Inside a flat toy base, this piece carries a crank's push to a rotor. Distances run from a button's axis along the line of motion; heights are from the floor it slides on.
- Travel: 8.4 mm, between guides 7.7 mm apart and under ribs at 6.0 mm.
- Crank: pivot at 9.4 mm, 9.9 mm up. Round tip 3 mm across, 3.2 mm thick, at 5.2 mm when at rest, reaching down to 0.4 mm above the floor as it swings. Load 36 N. A second arm, up to the button, swings down close behind the slider's tail.
- The button's foot, 13 mm across, comes down to the floor at full travel; at rest it is 10 mm up.
- Return spring: 4.5 mm across, 22 mm long as fitted, against a fixed post with its face at 35 mm, 1.5 mm thick, 4.5 mm wide and 5.3 mm high.
- Rotor: axis at 78.8 mm, 7.7 mm to one side. Its 4 mm pin circles at 8.4 mm radius, from 3.5 mm up to a disc at 6.1 mm. It comes as near as 69.6 mm and must always be pushable.
- A wire spring below the pin reaches 3.3 mm.
- Quantity: 400,000 yearly.

The pin moves sideways as it circles, between 4.3 and 8.4 mm from the rotor's axis. A flat nose 7.4 mm wide covers all of that, with no joint to hook up. It ends at 69.5 mm, just short of the pin's nearest point, so the slider can push from any rotor angle.

The nose is only 2.2 mm thick and sits 3.6 mm up, which takes it over the wire spring and under the disc. The tail is cut down to 3.4 mm to pass under the falling foot and the crank's second arm. At the full 5.8 mm it would clear the raised foot but be struck on the way: it slides out past the foot's edge, 6.5 mm from the axis, only when the foot is down to about 4.5 mm. By the time the foot reaches the floor, the tail has moved to 10.5 mm and is clear of it.

The return spring lies in a channel through the body, so it needs no room of its own and stays put while the base is open. The walls beside it are about 1.25 mm thick and carry 36 N at under 3 MPa as straight thrust. The crank pushes low, and the pin bears high and up to 3.4 mm to one side; that bending can bring the peak to about 14 MPa at the very most. ABS yields at about 40 MPa, so moulded ABS is enough. A pocket underneath lightens the solid front half.

CAD program (build123d, mm):

```python
"""Slider."""

from math import asin, cos, hypot, radians, sin, sqrt
from build123d import *

WALL = 1.5
PLAY = 0.15
FIT = 0.2
SEATED, LEAD_IN = 0.05, 0.3  # SEATED: the share of a FIT that lies on the loaded side
DRAFT = 1
FINE_DRAFT = 0.6
BUTTON_AT = (56, 56)
STROKE = 10
PIVOT_U = 9.4
PIVOT_Z = 11.4
CRANK_T = 3.2
CRANK_IN = 10
CRANK_OUT = 8.4
CRANK_PIN_Z = 15.5
CRANK_TIP_D = 3
SLIDER_W = 7.4
SLIDER_H = 5.8
SLIDER_OFFSET = 7.7
TAIL_H, TAIL_END_U, NOSE_T, NOSE_L = 3.4, 11, 2.2, 6
COIL_D = 4.5
COIL_FITTED = 22
COIL_U = 13
ABUTMENT_T = 1.5
ABUTMENT_U = COIL_U + COIL_FITTED
CRANK_RISE = asin((CRANK_PIN_Z - PIVOT_Z) / CRANK_IN)
CRANK_SWING = CRANK_RISE + asin((PIVOT_Z - CRANK_PIN_Z + STROKE) / CRANK_IN)
CRANK_TIP = (-CRANK_OUT * sin(CRANK_SWING / 2), -CRANK_OUT * cos(CRANK_SWING / 2))
AXIS_U = sqrt(hypot(*BUTTON_AT) ** 2 - SLIDER_OFFSET**2)
TWIST = 34  # each way
DRIVE_PIN_R = 8.4
DRIVE_PIN_D = 4
DRIVE_PIN_LEAD = 25
NOSE_U = AXIS_U - DRIVE_PIN_R * sin(radians(DRIVE_PIN_LEAD + TWIST)) - DRIVE_PIN_D / 2 - FIT / 2

window_u = PIVOT_U + CRANK_TIP[0] + SEATED - FIT / 2
tail_u, body_u = window_u - 3.1, NOSE_U - NOSE_L
channel_end = ABUTMENT_U + ABUTMENT_T + 2 * FIT
with BuildPart() as slider:
    with BuildSketch():
        with Locations((tail_u, 0)):
            Rectangle(NOSE_U - tail_u, SLIDER_W, align=(Align.MIN, Align.CENTER))
    extrude(amount=SLIDER_H, taper=FINE_DRAFT)
    # The tail is low, to pass under button and crank; the nose is high, to pass over the centring spring
    with BuildSketch(Plane.XZ):
        Polygon((0, TAIL_H), (TAIL_END_U - 0.2, TAIL_H), (TAIL_END_U, SLIDER_H), (0, SLIDER_H), align=None)
        Polygon((body_u - 0.2, 0), (NOSE_U, 0), (NOSE_U, SLIDER_H - NOSE_T), (body_u, SLIDER_H - NOSE_T), align=None)
    extrude(amount=SLIDER_W, both=True, mode=Mode.SUBTRACT)
    # Window for the crank's tip, and the spring's channel, whose far end meets the abutment while the base is open
    with BuildSketch():
        with Locations((window_u, 0)):
            Rectangle(CRANK_TIP_D + FIT, CRANK_T + 0.6)
        with Locations((COIL_U, 0)):
            Rectangle(channel_end - COIL_U, COIL_D + 2 * FIT, align=(Align.MIN, Align.CENTER))
    extrude(amount=SLIDER_H, taper=-FINE_DRAFT, mode=Mode.SUBTRACT)
    chamfer(slider.faces().filter_by(Plane.XY).filter_by_position(Axis.Z, TAIL_H - PLAY, TAIL_H + PLAY).sort_by(Axis.X)[0].inner_wires().edges(), LEAD_IN)
    with BuildSketch():
        with Locations(((channel_end + body_u) / 2, 0)):
            RectangleRounded(body_u - channel_end - 2 * WALL - 0.4, SLIDER_W - 2.8, 0.8)
    extrude(amount=SLIDER_H - WALL, taper=DRAFT, mode=Mode.SUBTRACT)

result = slider.part
```
